This plate is the back of a lift carriage that carries a long swinging boom. Measured from the centre line and the height of the lower guide blocks, four blocks sit at ±130 mm, at heights 0 and 590, each with M12 threads on a 60 mm square. The ball nut's bracket has M12 threads at ±58 mm, at heights 645 and 675. Between the plate and these five faces lie 2 mm seats of steel-filled epoxy, cast in place. In front, two 20 mm shelves are welded on, centred at heights 0 and 590. They bring in up to 34 kN each, in opposite directions. M5 screws hold bellows at ±130 mm, at heights -73 and 828. Two limit switches 186 mm to the right, one for each end of the lift's travel, must sense the carriage; at its end of the travel, each stands at height 570. Side guards leave 400 mm of width. Sixty are needed a year.

The shelves lie level with the guide blocks, so each 34 kN passes almost straight through the plate into two blocks, 17 kN each, or about 4.3 kN for each M12 screw. I use 15 mm S355, 350 x 925 mm, laser cut. The length takes in both rows of bellows screws with 12 mm to the edge.

Welding the shelves on pulls the plate, so the screw holes are drilled afterwards. They are 13.5 mm, which leaves room to set the carriage true on its blocks. The epoxy is cast while it stands so, and fills what the welding has left out of flat; the screws are tightened once it has cured.

Between the shelves little force runs through the middle, so a 170 x 400 mm window with 40 mm corners takes out nearly 8 kg that the lift would otherwise carry. A lug 30 mm high stands 8 mm out of the right edge. It passes the limit switches at 3 mm and saves a separate bracket.

The model, in OpenSCAD:

```openscad
// Carriage plate, seen from the front.
//
// x = 0 is the centre line, y = 0 the lower edge, 85 below the middle of the lower guide blocks, and z = 0 the back.
// Names in _Z and _ZS are heights above the floor.

$fn = 96;

CLEAR_12 = 13.5;  // clearance hole
RAIL_X = 130;
BLOCK_PITCH = 60;
NUT_Z = 2285;
BRACKET_SCREWS = [for (x = [-58, 58], z = [15, 45]) [x, z]];
CARRIAGE_W = 350;
CARRIAGE_T = 15;
CARRIAGE_Z = 1570;
CARRIAGE_TOP_Z = 2495;
SHELF_T = 20;
LOW_SHELF_Z = 1645;
HIGH_SHELF_Z = 2235;
BLOCK_ZS = [LOW_SHELF_Z + SHELF_T / 2, HIGH_SHELF_Z + SHELF_T / 2];
FLAG_Z = 2225;  // lug that the lift switches read
FLAG_OUT = 8;
TAB_X = 130;
TAB_H = 24;

BLOCK_SCREWS = [for (x = [-1, 1], y = [-1, 1]) [x, y] * BLOCK_PITCH / 2];
BLOCKS = [for (x = [-RAIL_X, RAIL_X], z = BLOCK_ZS) [x, z]];
CARRIAGE_SCREWS = [for (block = BLOCKS, screw = BLOCK_SCREWS) block + screw];
TAB_SCREWS = [for (z = [CARRIAGE_Z + TAB_H / 2, CARRIAGE_TOP_Z - TAB_H / 2], x = [-TAB_X, TAB_X]) [x, z]];

height = CARRIAGE_TOP_Z - CARRIAGE_Z;

module holes(d, points) {
    for (p = points)
        translate(p) circle(d = d);
}

module rounded_rectangle(w, h, r) {
    offset(r = r) square([w - 2 * r, h - 2 * r], center = true);
}

linear_extrude(height = CARRIAGE_T)
    difference() {
        union() {
            translate([-CARRIAGE_W / 2, 0]) square([CARRIAGE_W, height]);
            translate([CARRIAGE_W / 2, FLAG_Z - CARRIAGE_Z]) square([2 * FLAG_OUT, 30], center = true);
        }
        translate([0, -CARRIAGE_Z]) {
            translate([0, (BLOCK_ZS[0] + BLOCK_ZS[1]) / 2]) rounded_rectangle(170, 400, 40);
            holes(CLEAR_12, CARRIAGE_SCREWS);
            translate([0, NUT_Z]) holes(CLEAR_12, BRACKET_SCREWS);
            holes(5, TAB_SCREWS);
        }
    }
```
